This closes a disposable filter cartridge and takes in its air. Take z from the rim of the box below it and x, y from the box's middle.

- Box: PP, 46 × 168 outside (R8), 41 × 163 inside at the rim. The joint is permanent and airtight.
- Inside, a carbon block 160 long has its top at z −20. It must not lift by more than 1.
- Air enters at y −61 through a push-in rubber seal. The seal needs a round hole of Ø35, 8.5 long, open behind for its barb, and a flat ring of Ø39.4 on top for its flange.
- A tank lid comes down to 5.6 above the cartridge's top face.
- Suction inside reaches 8 kPa.
- 2,000 a year, plus replacements.

The joint must be airtight and permanent, and the box is PP, so the cap is PP too and is welded on. Injection moulding gives plate, seat and ribs in one piece.

The plate follows the box's outline and is 2.5 mm thick. Under 8 kPa, taken as a strip 41 mm wide, it sees 0.75 × 0.008 × 41² / 2.5² = 1.6 MPa, which is little for PP.

A tongue 4 mm deep drops into the box with 0.2 mm of play and centres the cap for welding.

The seal needs 8.5 mm of bore, far more than the plate offers. A collar of 39.4 mm therefore hangs 6 mm below it, and the plate's flat top carries the seal's flange.

Three ribs, 24 mm long, reach down to 0.6 mm above the carbon. They keep the block from lifting, and air spreads round their ends.

A hot plate melts about 1 mm off each part. With nothing to spare for that, the cap would sink by 2 mm and its ribs would press 2 − 0.6 = 1.4 mm into the carbon. The plate's edge outside the tongue therefore reaches 1 mm further down, to z −1, and the box's designer is asked to raise the box's rim by 1 mm, to z 1. The weld melts both away, the joint closes at z 0, and the ribs keep their 0.6 mm.

The part in CadQuery (millimetres):

```python
"""Deodoriser cap."""

import cadquery as cq

DRAFT = 0.6  # least draft of every moulded wall
WALL = 2.5  # inner mouldings
MELT = 1  # the hot plate melts so much off the cap's edge, and as much off the box's rim
SEAT_D = 35
SEAT_L = 8.5
FILTER, FILTER_AT, FILTER_H = (46, 168, 8), (83.5, 245), 125
FILTER_IN_Y, CARBON, CARBON_Z = 184, (38.4, 160, 65), 40


def inset(size, by):
    """A rounded rectangle (length, width, radius) drawn in by that much all round."""
    return (size[0] - 2 * by, size[1] - 2 * by, size[2] - by)


def start(z0, z1, at=(0, 0)):
    """A workplane at z0 that faces z1."""
    return cq.Workplane(cq.Plane((*at, z0), (1, 0, 0), (0, 0, 1 if z1 > z0 else -1)))


def drafted(size, z0, z1, draft=DRAFT, at=(0, 0)):
    """A block of size (length, width, corner radius) at z0 that narrows by its draft toward z1."""
    length, width, radius = size
    outline = cq.Sketch().rect(length, width)
    if radius > 0:
        outline = outline.vertices().fillet(radius)
    return start(z0, z1, at).placeSketch(outline).extrude(abs(z1 - z0), taper=draft)


def peg(d, z0, z1, draft=DRAFT, at=(0, 0)):
    """A round peg of diameter d at z0 that narrows by its draft toward z1."""
    return start(z0, z1, at).circle(d / 2).extrude(abs(z1 - z0), taper=draft)


tongue = inset(FILTER, WALL + 0.2)
rim = (
    drafted(FILTER, 0, -MELT)  # outside the tongue, the edge has this to spare for the weld
    .union(drafted(tongue, 0, -4, 2))
    .cut(drafted(inset(tongue, 1.3), -4, 0))
)
cap = drafted(FILTER, 0, WALL).union(rim)

for y in (-20, 20, 60):  # these hold the carbon block down
    cap = cap.union(drafted((24, 1.7, 0), 0, CARBON_Z + CARBON[2] + 0.6 - FILTER_H, at=(0, y)))

seat_at = (0, FILTER_IN_Y - FILTER_AT[1])
cap = cap.union(peg(SEAT_D + 4.4, 0, WALL - SEAT_L, at=seat_at))
cap = cap.cut(peg(SEAT_D, WALL, WALL - SEAT_L, at=seat_at))

result = cap
```
